In the lid lock of a centrifuge, a small gear motor turns this crank half a turn to lock and another half to unlock. It moves a link and also reports the locked position to a switch. Distances are from the shaft's axis and from the rear face of the plate that the shaft comes through.
- Shaft: 5.98 mm across with a flat 0.5 mm deep, ending 11.2 mm from the plate. Unlocked, the flat faces left.
- Screw heads: two of the gear motor's screws have their heads on this side of the plate, 1.65 mm high and 5.7 mm across, 12.7 mm from the axis.
- Link: lies 13.4 to 18.1 mm from the plate. A 5 mm dowel runs in its slot and must move it 9 mm to each side; unlocked is far right.
- Switch: on the left, plunger 5.2 mm from the plate. Its free tip is 15.2 mm from the axis and its body 18 mm. Locked, the plunger must be pressed, by 2.2 mm at most; unlocked, it is free.
- Torque: 1.9 N m.
- 600 a year.

A plain disc, bored off its centre, does both jobs. It is 26 mm across and the shaft's bore lies 4 mm from its middle, so the rim runs from 9 to 17 mm from the axis. Locked, the high side presses the plunger 17 - 15.2 = 1.8 mm and stays 1 mm off the switch's body. Unlocked, the low side is 6.2 mm away from the plunger. No cam has to be milled.

The dowel's hole is on the high side, 9 mm from the axis. There it keeps 3.5 mm of steel toward the bore and 5.5 mm toward the rim. The dowel pushes with 1.9 / 0.009 = 210 N at mid-travel.

An M4 set screw enters from the low side and bears on the shaft's flat. It has 6 mm of thread there, and its hole never meets the plunger.

The disc is 10 mm thick and sits 2.2 mm from the plate. So it passes the screw heads with 0.55 mm to spare and the link with 1.2 mm. It is turned from free-cutting steel, and the off-centre holes are drilled and reamed.

CAD program (OpenSCAD, mm):

```openscad
// Lock crank. Its rim is the cam that presses the lock switch.
// Drawn unlocked, with x to the right. z starts at the disc's front face, 2.2 mm behind the plate.

$fn = 96;

throw = 9;
cam_d = 26;
cam_off = 4;
cam_t = 10;
eps = 0.01;

module drill(x, d) {
    translate([x, 0, -eps])
        cylinder(d = d, h = cam_t + 2 * eps);
}

difference() {
    translate([cam_off, 0, 0])
        cylinder(d = cam_d, h = cam_t);
    drill(0, 6);
    drill(throw, 5);
    translate([0, 0, cam_t / 2])
        rotate([0, -90, 0])
            cylinder(d = 4, h = cam_d);
}
```
